Leads for a robot arm rise through the hollow first axis, inside a fast gear shaft. This part keeps the two apart and holds the grease in. Heights are from its seat on top of the turning casting.
- The casting has a 70 mm bore, 13 mm deep, and four M4 threads on an 84 mm circle. An O-ring groove round the bore reaches 75 mm diameter.
- A 70 mm lip seal sits 17.5 to 27.5 mm below the seat, in the gear shaft. The part enters it from above.
- The shaft's bore is 76 mm and ends 155 mm below the seat. It turns at up to 2,270 rpm against this part.
- Ten leads pass: two of 14 mm, seven of 9, one of 4. Their plugs are threaded through singly, largest first: one 48.5 mm across, which ends four of the 9 mm leads, then two of 44 mm, each on a 14 mm lead, then smaller ones.
- 400 a year.

The second 44 mm plug has to pass beside the first one's lead: 44 + 14 = 58 mm. A bore of 62 mm allows that, with the four 9 mm leads of the 48.5 mm plug laid two to each side of that lead, and the ten leads then fill a quarter of it. Outside, the seal fixes 70 mm, which leaves a 4 mm wall and 3 mm of air to the spinning shaft.

The lip runs at π × 0.07 × 2,270 / 60 = 8.3 m/s, so the part is turned from C45, with a hardened track and a ground outside. The tube reaches 155 mm down, level with the shaft's end, so no lead can touch the shaft.

Its nose tapers to 67 mm over the last 6 mm and leads the seal's lip on. The bore opens to 64 mm at the bottom and 68 mm at the top, to spare the leads. A flange of 96 × 5 mm covers the O-ring and takes the four M4 screws.

The part in CadQuery (millimetres):

```python
"""Cable sleeve."""

import cadquery as cq

SLIP = 0.04
LEAD_IN = 0.5
CLEAR = 4.5  # M4

SLEEVE_D, SLEEVE_BORE, SLEEVE_L, SLEEVE_FLANGE, SLEEVE_T = 70, 62, 155, 96, 5
BOLTS_PCD, BOLTS_COUNT = 84, 4

# half section as (r, z), with a lead-in on each square outer corner
outside = [
    ((SLEEVE_D - 3) / 2, -SLEEVE_L),
    ((SLEEVE_D - SLIP) / 2, 6 - SLEEVE_L),
    ((SLEEVE_D - SLIP) / 2, 0),
    (SLEEVE_FLANGE / 2 - LEAD_IN, 0),
    (SLEEVE_FLANGE / 2, LEAD_IN),
    (SLEEVE_FLANGE / 2, SLEEVE_T - LEAD_IN),
    (SLEEVE_FLANGE / 2 - LEAD_IN, SLEEVE_T),
]
inside = [
    (SLEEVE_BORE / 2 + 1, -SLEEVE_L),
    (SLEEVE_BORE / 2, 4 - SLEEVE_L),
    (SLEEVE_BORE / 2, 0),
    (SLEEVE_BORE / 2 + 3, SLEEVE_T),
]

sleeve = (
    cq.Workplane("XZ")
    .polyline(outside + inside[::-1])
    .close()
    .revolve(360, (0, 0, 0), (0, 1, 0))
)

# screws
result = (
    sleeve.faces(">Z")
    .workplane(origin=(0, 0, SLEEVE_T))
    .polarArray(BOLTS_PCD / 2, 180 / BOLTS_COUNT, 360, BOLTS_COUNT)
    .hole(CLEAR, SLEEVE_T + 1)
)
```
